I need the fixed tube that takes a robot's cable bundle up through its turning joint and keeps gearbox grease away from it. Heights are from the underside of the base's deck.

The base, ductile iron, has a 60 mm bore from 0 to 32.8 mm, then a 75 mm recess up to 38 mm, where the fixed part of the reducer closes it. Above that the reducer leaves a 66 mm bore round the tube; from 98 to 181 mm this is a hub that spins at up to 510 rpm. A 60 x 80 x 8 lip seal sits from 185 to 193 mm and swings through ±165° at up to 90°/s. The grease outside the tube may reach 0.3 bar.

Inside, a loose plastic sleeve of 50 mm outside diameter must stay free to turn. The tube must never creep or rotate. We build 200 robots a year, one tube each.

The tube has to stay put, seal at both ends and leave room inside. I turn it from C45 hollow bar, which saves boring out a solid, in two chuckings.

The foot is 60.05 mm over the base's 60 mm bore, a press of 0.05 mm that holds the tube and blocks grease. A 2 mm lead-in starts it. A 74 mm collar, 5 mm thick, lands on the recess floor and sets the height. The reducer then covers it with 0.2 mm to spare, so the tube can't climb out and the reducer still seats on the base. For that the collar must land flat. If the seat were ground right up to it, the wheel would leave a radius in the corner. One of 0.4 mm would catch the square edge of the base's bore and could hold the collar up by 0.4 mm, twice what there is to spare. So the seat ends in a relief groove under the collar, 2 mm wide and 0.5 mm deep, where the wheel runs out. The groove's own corners may have a radius of up to 0.4 mm and still clear the bore's edge. Between lead-in and groove, 28.8 mm of full press remain.

Above the collar the outside is 60 mm, 3 mm clear of the spinning hub all round. Press seat and seal track are ground, because turning marks would wear the lip and carry grease past it. The tube is 197 mm long; its last 3 mm taper to 58 mm to open the seal on assembly.

The bore is 50.8 mm, giving the sleeve 0.8 mm of play and leaving a 4.6 mm wall, or 4.1 mm at the relief groove. Both mouths have 1.5 mm chamfers.

The model, in FreeCAD:

```python
"""Cable tube."""

import FreeCAD as App
import Part
from FreeCAD import Vector

LEAD_IN, END_PLAY = 0.8, 0.2  # chamfer of seats and spigots; room over a piece that two faces shut in
TIGHT = 0.05
DECK_Z = 177
TURN_Z = 215
TUBE_D, TUBE_BORE, TUBE_COLLAR, TUBE_COLLAR_H, TUBE_TOP = 60, 50.8, 74, 5, 374
TUBE_RELIEF = (2, 0.5)  # width and depth of the groove under the collar, where the seat's grinding wheel runs out; its corners R 0.4 at most
UP = Vector(0, 0, 1)
TUBE_L, TUBE_COLLAR_Z = TUBE_TOP - DECK_Z, TURN_Z - DECK_Z - END_PLAY
TUBE_OUTSIDE = [(TUBE_D / 2 - LEAD_IN, 0), ((TUBE_D + TIGHT) / 2, 2), ((TUBE_D + TIGHT) / 2, TUBE_COLLAR_Z - TUBE_COLLAR_H - TUBE_RELIEF[0]),
                ((TUBE_D + TIGHT) / 2 - TUBE_RELIEF[1], TUBE_COLLAR_Z - TUBE_COLLAR_H - TUBE_RELIEF[0]),
                ((TUBE_D + TIGHT) / 2 - TUBE_RELIEF[1], TUBE_COLLAR_Z - TUBE_COLLAR_H), (TUBE_COLLAR / 2, TUBE_COLLAR_Z - TUBE_COLLAR_H),
                (TUBE_COLLAR / 2, TUBE_COLLAR_Z), (TUBE_D / 2, TUBE_COLLAR_Z), (TUBE_D / 2, TUBE_L - 3), (TUBE_D / 2 - 1, TUBE_L)]
TUBE_INSIDE = [(TUBE_BORE / 2 + 1.5, 0), (TUBE_BORE / 2, 1.5), (TUBE_BORE / 2, TUBE_L - 1.5), (TUBE_BORE / 2 + 1.5, TUBE_L)]
profile = TUBE_OUTSIDE + TUBE_INSIDE[::-1]

section = Part.Face(Part.makePolygon([Vector(r, 0, z) for r, z in profile + profile[:1]]))
solid = section.revolve(Vector(0, 0, 0), UP, 360)

result = solid
Part.show(result)
```
